Our folding tripod needs two collars on its 28.6 mm upright tube. The upper one slides and carries three legs; the lower one is fixed and carries three braces. Eight a year in all.

Legs and braces are flat bars 4.76 mm thick, with ends rounded to 9 and 8 mm about 5 mm rivets. The rivets lie 29 mm from the tube's axis, every 120 degrees, and a 1 mm washer separates the bar from the collar. Seen from above, each leg lies wholly on one side of the radial plane through its pivot, starting 0.5 mm from it. Each brace lies the same way on the other side, so that both meet flat at the knee.

Each pivot carries up to 150 N in the plane of its bar. An M6 screw, reached from between two legs, locks each collar: by hand on the upper one, for good on the lower. The bars must swing until they hang nearly along the tube.

Legs and braces lie on opposite sides of the same planes, so one shape turned upside down serves both places. I mill it from 6061 aluminium block and chrome it.

A ring of 36 mm, bored 28.9, slides on the tube with 0.3 mm of play. It is 24 mm high with chamfered bore edges. Three ears, as thick as the bars, stand 0.5 mm off the radial planes, which leaves exactly the washer's 1 mm between ear and bar. Their 5.3 mm holes let the rivets turn.

The bar pulls 5.8 mm beside the ear's middle. At the pivot hole, the weakest section, 150 × 5.8 / 71 gives 12 MPa. Root radii of 5 mm suit the cutter and still clear the bars' round ends.

A boss midway between two ears reaches 23 mm from the axis and gives the M6 thread 8.5 mm of length, where the bare ring would offer only 3.5.

CAD program (build123d, mm):

```python
"""Leg collar. The slider carries the legs; the same piece, upside down, carries the braces."""

from math import cos, radians, sin
from build123d import *

UP = (Align.CENTER, Align.CENTER, Align.MIN)
EDGE = 0.5  # lead-in chamfers
STRAP_T = 4.76
PIVOT_HOLE = 5.3
PIVOT_GAP = 1
HUB_D, HUB_BORE, HUB_H, HUB_BOSS_W, HUB_BOSS_R, HUB_BOSS_ANGLE = 36, 28.9, 24, 12, 23, 60
HUB_ROOT_R, HUB_CORNER_R = 5, 1.5
PIVOT_R = 29
EAR_R = 37
LEG_YAWS = (90, 210, 330)


def way(angle):
    """The unit vector at that angle in a sketch."""
    return Vector(cos(radians(angle)), sin(radians(angle)))


def facing(point, direction):
    """A place at point whose z runs along direction."""
    return Plane(origin=point, z_dir=direction).location


EAR_SIDE = -(PIVOT_GAP + STRAP_T) / 2
EAR_ANGLES = [yaw - LEG_YAWS[0] for yaw in LEG_YAWS]


def hub_outline():
    """A ring with three ears and a boss, rounded at their roots and tips."""
    with BuildSketch() as outline:
        Circle(HUB_D / 2)
        with Locations(*[Rot(0, 0, angle) * Pos(EAR_R / 2, EAR_SIDE) for angle in EAR_ANGLES]):
            Rectangle(EAR_R, STRAP_T)
        with Locations(Rot(0, 0, HUB_BOSS_ANGLE) * Pos(HUB_BOSS_R / 2, 0)):
            Rectangle(HUB_BOSS_R, HUB_BOSS_W)
        tips = [Vector(v) for v in outline.vertices() if Vector(v).length > HUB_D / 2 + 0.01]
        fillet([v for v in outline.vertices() if Vector(v).length < HUB_D / 2 + 0.01], HUB_ROOT_R)
        fillet([outline.vertices().sort_by_distance(tip)[0] for tip in tips], HUB_CORNER_R)
    return outline.sketch


with BuildPart() as collar:
    extrude(hub_outline(), HUB_H / 2, both=True)
    Hole(HUB_BORE / 2)
    chamfer([e for e in collar.edges().filter_by(GeomType.CIRCLE) if abs(e.radius - HUB_BORE / 2) < 0.01], EDGE)
    with Locations(*[Rot(0, 0, angle) * facing((PIVOT_R, EAR_SIDE, 0), (0, 1, 0)) for angle in EAR_ANGLES]):
        Cylinder(PIVOT_HOLE / 2, STRAP_T + 1, mode=Mode.SUBTRACT)
    with Locations(facing((0, 0, 0), way(HUB_BOSS_ANGLE))):
        Cylinder(3, HUB_BOSS_R, align=UP, mode=Mode.SUBTRACT)  # M6

result = collar.part
```
